Drone legs end in a round plastic spigot, 10 mm across at its root, 9.8 at its tip and 12 long, below a shoulder 14 across. The spigot leans 17 degrees from upright. We want a soft end for it that grips van floors, wet tarmac and rock.

Standing load is about 57 N per leg, and a hard landing gives 370 N for a moment. It must not fall off when pulled out of mud, but the depot should be able to replace it cheaply. It lives in sun, ozone and rain from -10 to 45 °C, with a splash of petrol now and then. Make it for 480 a year.

Grip, sun and ozone point to EPDM rubber. It swells in petrol, so a foot that has stood in spilt fuel gets replaced; it is small enough for that.

The shape is a plain cup. Its bore is 10 wide and 12 deep to match the spigot, and glue holds it against the pull of mud. The outside is 14.5, so it covers the 14 mm shoulder, with a wall of 2.25.

Beyond the spigot lies 7.25 mm of solid rubber, ending in a half ball of the same radius. A ball meets the ground in the same way at 17 degrees as upright, while a flat end would stand on its edge. A 370 N landing presses the spigot's tip into the rubber with about 5 MPa, briefly.

With no undercut, it is pressed from a weighed charge in a simple mould that parts at the cup's mouth, where flash is easy to trim.

CAD program (FreeCAD, mm):

```python
"""Foot, drawn upside down: the cup's mouth lies on z = 0 and the ball points up."""

import FreeCAD as App
import Part
from FreeCAD import Vector

Z = Vector(0, 0, 1)
FOOT_D, FOOT_BORE, FOOT_L = 14.5, 10, 12


def rod(point, way, d, length):
    """A round boss or bore in the piece being built."""
    return Part.makeCylinder(d / 2, length, point, way)


def foot_body():
    body = Part.makeCylinder(FOOT_D / 2, FOOT_L + FOOT_D / 2)
    top = max(body.Edges, key=lambda e: e.CenterOfMass.z)
    return body.makeFillet(FOOT_D / 2 - 0.01, [top])


part = foot_body().cut(rod(Vector(0, 0, 0), Z, FOOT_BORE, FOOT_L))

result = part.removeSplitter()
Part.show(result)
```
